Push key for a handheld remote, six per set, so 600,000 a year. Heights are from the top of the circuit board.

The key works a small push switch directly below: body top at 3.5 mm, round button 3.5 mm in diameter with its top at 5 mm, 0.25 mm of travel, 1.6 N. It comes up through a hexagonal collar in the case, 10.5 mm across corners, whose lower edge is at 10.8 mm. The case's surface is at 15.4 mm, and slopes lower round two of the keys. The key is put on its switch before the case closes, has to stay there while the board is handled, and must not come out through the case afterwards. It should be easy to find by touch.

The switch is more than 10 mm below the surface, so the key is mostly a stem with a cap on it.

The cap is a hexagon, 9.8 mm across corners before they are rounded, with 0.35 mm of clearance to the collar at each corner. It ends at 16.6 mm, at least 1.2 mm proud of the case, where a finger finds it. A flange 1.1 mm thick, with its top at 10.4 mm, is wider than the collar and keeps the key in. The 0.4 mm above it stops the case from pressing the switch.

The stem is a 6 mm tube. Its mouth slips 1 mm over the button, and four crush ribs hold it there during assembly. A step inside rests on the button's top. The foot ends 0.45 mm above the switch body, more than the 0.25 mm of travel.

It is moulded in ABS, parted and gated at the flange, which the case hides.

CAD program (CadQuery, mm):

```python
"""Hexagonal key. Its origin lies on its switch's axis, on top of the circuit board."""

import math
import cadquery as cq

WALL = 1.2
RIB = 1.1
DRAFT = 1
CRUSH, CRUSH_R = 0.2, 0.3  # half-round crush ribs: their interference on the diameter, and their radius
SWITCH_BODY = 3.5
SWITCH_H = 5
SWITCH_BUTTON = 3.5
SWITCH_TRAVEL = 0.25
REMOTE_BOARD = (140, 52, 1.2)
REMOTE_BOARD_Z = 19.4
REMOTE_BOARD_TOP = REMOTE_BOARD_Z + REMOTE_BOARD[2]
HEX_R = 4.9
KEYS_TOP = 37.2
KEYS_FLANGE = 31


def tan(degrees):
    return math.tan(math.radians(degrees))


def polar(r, degrees, x=0, y=0):
    return x + r * math.cos(math.radians(degrees)), y + r * math.sin(math.radians(degrees))


def hexagon(r, z, inset=0, corner=0.6):
    """A closed wire round a hexagon with rounded corners, set in by inset."""
    tip = r - inset / math.cos(math.radians(30))
    wire = cq.Wire.makePolygon([(*polar(tip, 60 * k), z) for k in range(6)], close=True)
    return wire.fillet2D(max(corner - inset, 0.2), wire.Vertices())


def tiers(r, *levels):
    """A ruled solid through the hexagon at each level (z, inset)."""
    return cq.Workplane(obj=cq.Solid.makeLoft([hexagon(r, z, inset) for z, inset in levels], True))


def turned(profile):
    return cq.Workplane("XZ").polyline(profile).close().revolve(360, (0, 0, 0), (0, 1, 0))


def ribbed_bore(d, z0, z1):
    """A press seat for a round of diameter d: a clear hole with four crush ribs, which lead in from its mouth at z0."""
    way, r = math.copysign(1, z1 - z0), (d - CRUSH) / 2 + CRUSH_R
    hole = turned([(0, z0), (r + 0.15, z0), (r, z0 + way * 0.15), (r, z1), (0, z1)])
    rib = turned([(0, z0 + way * 0.25), (CRUSH_R / 3, z0 + way * 0.25), (CRUSH_R, z0 + way * 0.7), (CRUSH_R, z1 + way), (0, z1 + way)])
    for angle in range(45, 360, 90):
        hole = hole.cut(rib.translate((*polar(r, angle), 0)))
    return hole


def key_stem(top, foot=SWITCH_BODY + SWITCH_TRAVEL + 0.2, seat=SWITCH_H):
    """A tube from the key down onto its switch's button."""
    stem = turned([(1.4, foot), (3, foot), (3 + (top - foot) * tan(0.6), top), (1.2, top), (1.4, seat)])
    return stem.cut(ribbed_bore(SWITCH_BUTTON, foot, seat))


flange, top = KEYS_FLANGE - REMOTE_BOARD_TOP, KEYS_TOP - REMOTE_BOARD_TOP
bore = (
    cq.Workplane("XY", origin=(0, 0, flange - RIB))
    .circle((SWITCH_BUTTON + 0.4) / 2)
    .extrude(top - WALL - (flange - RIB))
)
key = (
    tiers(HEX_R, (flange - RIB, 0), (top - 0.4, 0.1), (top, 0.5))
    .union(tiers(HEX_R + 1.2, (flange - RIB, 0), (flange, RIB * tan(DRAFT))))
    .cut(bore)
    .union(key_stem(top - WALL))
)

result = key
```
